A pool cleaner carries a hollow PP float on its nose, open underneath and behind. We need the piece that closes it for good and lets it be fixed down.

Measure from the corner where the housing's flat shelf meets the wall behind it. That corner has a 12 mm radius, and the wall leans back 1.5 mm over 45 mm of height. Inside, the float is 112.6 mm wide at the shelf. Its front face is 22.5 mm ahead of the corner, and its roof is about 29 mm up in the middle and 23 mm at the sides. Its upright front corners are rounded to 9 mm and its shoulders to 11.4 mm; the roof's crown has a 30.4 mm radius and runs out to the sides through hollows of 15.6 mm radius.

Two 3.5 × 13 thread-forming screws come up through the 2.5 mm shelf, 15 mm ahead of the corner and 14 mm either side of the middle. No water may get in at 1.5 m depth (15 kPa), in chlorinated water up to 32 °C. 20,000 a year.

The float has to stay dry, so the joint should be a weld. That settles the material: PP, like the shell. Injection moulding gives the curved outline and the screw bosses in one shot.

The piece is a 3 mm sheet that follows the bed: a floor on the shelf, the 12 mm corner, and a back wall that leans with the housing. Its edge follows the outside of the float all round and covers the float's 2 mm rim, so the weld runs along one continuous line. An edge that met the float's inside wall size to size would have no plastic to spare for melting, and such a weld couldn't be relied on to keep water out. Here the joint is hot-plate welded, with 1 mm of melt stock on each side. The float's designer is asked to shorten the rim by 1 mm all round: 2 mm to make room for the sheet, less its 1 mm of stock. The hot plate follows the curve of the bed, and the two parts are pressed together at 45°, so that the floor and the back wall both close. The sheet's stock covers all of it, as a rib along the top of the back wall would catch in the mould; inside the rim that costs 4 g. At 15 kPa the back wall, up to 29 mm high, sees the most: about 0.5 × 0.015 × (29/2)² = 1.6 MPa at the weld, where 2 mm of the sheet is left. The floor, 22.5 mm wide inside the rim, sees 1 MPa there. Both are little for PP.

The screws must not open a leak. Each enters a 7 mm boss with a blind 2.8 mm pilot, 11.6 mm deep. The screw reaches 10.5 mm in, and 2 mm of plastic closes the boss above the pilot.

The model, in build123d:

```python
"""Float base. Hot-plate welded to the float's rim.

The brief's corner, before rounding, lies at y = -84, z = 155.3; x = 0 is the middle, z points up and the nose points to -y.
"""

import functools
import math
from build123d import *

def polar(r, angle, centre=(0, 0)):
    return centre[0] + r * math.cos(math.radians(angle)), centre[1] + r * math.sin(math.radians(angle))


SIDES = (1, -1)
WALL, THIN = 2.5, 2
DRAFT = math.tan(math.radians(0.6))
SHOW_DRAFT = math.tan(math.radians(1))
LEAD = 0.4
SCREW_PILOT = 2.8
SCREW_BOSS = 7
SCREW_DEPTH = 11.6
BOX_HALF = 58
RIM_Z = 150.8
LID_Z = RIM_Z + THIN
LEDGE_Z = LID_Z + WALL
SHOULDER_Z, CROWN_Z, SHOULDER_R, CROWN_R, VALLEY_R = 179, 185.6, 13, 32, 14
CRADLE_Y, CRADLE_R, FLOAT_Y, FLOAT_R = -84, 12, -108.5, 11
FLOAT_SCREW = (14, -99)
MELT = 1  # the weld takes this off the sheet's edge, and as much off the float's rim


def upward(x, y, z):
    return Plane((x, y, z), x_dir=(1, 0, 0), z_dir=(0, 0, 1))


def downward(x, y, z):
    return Plane((x, y, z), x_dir=(1, 0, 0), z_dir=(0, 0, -1))


def figure(plane, points):
    """A closed sketch. A point is (u, v), (u, v, radius of its corner), or (u, v, a point on the arc that leads to it)."""
    path = []
    for before, point, after in zip([points[-1], *points], points, [*points[1:], points[0]]):
        here, extra = Vector(*point[:2]), point[2] if len(point) > 2 else None
        if isinstance(extra, tuple) or not extra:
            path.append((here, extra or None))
            continue
        a, b = (Vector(*before[:2]) - here).normalized(), (Vector(*after[:2]) - here).normalized()
        half = math.acos(a.dot(b)) / 2
        path.append((here + a * extra / math.tan(half), None))
        path.append((here + b * extra / math.tan(half), here + (a + b).normalized() * extra * (1 / math.sin(half) - 1)))
    edges = [Edge.make_three_point_arc(p, via, q) if via else Edge.make_line(p, q) for (p, _), (q, via) in zip(path, [*path[1:], path[0]])]
    return plane * Face(Wire(edges))


def prism(plane, points, length, mode=Mode.ADD):
    extrude(figure(plane, points), length, dir=plane.z_dir, mode=mode)


def across(points, half, mode=Mode.ADD):
    """A (y, z) outline, extruded to both sides of the middle."""
    prism(Plane.YZ.offset(-half), points, 2 * half, mode)


def lathe(points, at=Plane.XY, mode=Mode.ADD):
    """A (radius, height) outline, revolved about the plane's normal."""
    revolve(figure(Plane(at.origin, at.x_dir, -at.y_dir), points), Axis(at.origin, at.z_dir), mode=mode)


def post(at, d, length, draft=DRAFT, mode=Mode.ADD):
    """A round boss that stands on the plane and is d across at its tip."""
    lathe([(0, 0), (d / 2 + draft * length, 0), (d / 2, length), (0, length)], at, mode)


def hole(at, d, depth, draft=0, lead=LEAD):
    """A cored hole into the plane's face, d across at its mouth, with a lead-in."""
    mouth = [(d / 2 + lead, 0), (d / 2, -lead)] if lead else [(d / 2, 0)]
    lathe([(0, 0), *mouth, (d / 2 - draft * depth, -depth), (0, -depth)], at, Mode.SUBTRACT)


def pilot(at, d=SCREW_PILOT, depth=SCREW_DEPTH):
    """A drafted hole for a thread-forming screw, d across where the thread grips."""
    hole(at, d + DRAFT * min(depth, SCREW_DEPTH), depth, DRAFT)


def lobes(t, low):
    """The float's three-lobed section, which carries on the line of the housing's roof; t inside that roof's skin."""
    shoulder = (BOX_HALF - SHOULDER_R - SHOW_DRAFT * (SHOULDER_Z - SHOULDER_R - RIM_Z), SHOULDER_Z - SHOULDER_R)
    lean = math.degrees(math.acos(1 - (CROWN_Z - SHOULDER_Z) / (CROWN_R + VALLEY_R)))
    crown = (0, CROWN_Z - CROWN_R)
    valley = polar(CROWN_R + VALLEY_R, 90 - lean, crown)
    a, b, c = (polar(SHOULDER_R - t, angle, shoulder) for angle in (1, 45, 90))
    d, e, f = (polar(VALLEY_R + t, angle, valley) for angle in (-90, -90 - lean / 2, -90 - lean))
    foot = (a[0] + SHOW_DRAFT * (a[1] - low), low)
    a2, b2, c2, d2, e2, f2, foot2 = ((-x, z) for x, z in (a, b, c, d, e, f, foot))
    return [foot, a, (*c, b), d, (*f, e), (*f2, (0, CROWN_Z - t)), (*d2, e2), c2, (*a2, b2), foot2]


def cradle(t):
    """Side view of the float's bed on the nose, t inside the upper housing's skin."""
    return [(-130, LEDGE_Z - t), (CRADLE_Y + t, LEDGE_Z - t, CRADLE_R + t), (CRADLE_Y + t + 1.5, 200), (-130, 200)]


@functools.cache
def float_body(t):
    """The float before it is cut to its bed, t inside its skin; its front leans back for draft."""
    front = Plane((0, FLOAT_Y + t - SHOW_DRAFT * LEDGE_Z, 0.9), x_dir=(1, 0, 0), z_dir=(0, -1, SHOW_DRAFT))
    with BuildPart() as part:
        extrude(figure(front, lobes(t - 0.4, LID_Z - 6)), 34, dir=-front.z_dir)
        face = part.faces().sort_by(Axis.Y)[0]
        fillet(face.edges().sort_by(Axis.Z)[1:], FLOAT_R - t)
    return part.part


with BuildPart() as part:
    across(cradle(0), BOX_HALF + 5)
    across(cradle(-THIN - MELT), BOX_HALF + 5, Mode.SUBTRACT)
    add(float_body(0), mode=Mode.INTERSECT)  # out to the float's skin, so that it covers the rim
    for side in SIDES:
        post(upward(side * FLOAT_SCREW[0], FLOAT_SCREW[1], LEDGE_Z + 1), SCREW_BOSS, SCREW_DEPTH + THIN - 1)
        pilot(downward(side * FLOAT_SCREW[0], FLOAT_SCREW[1], LEDGE_Z))

result = part.part
```
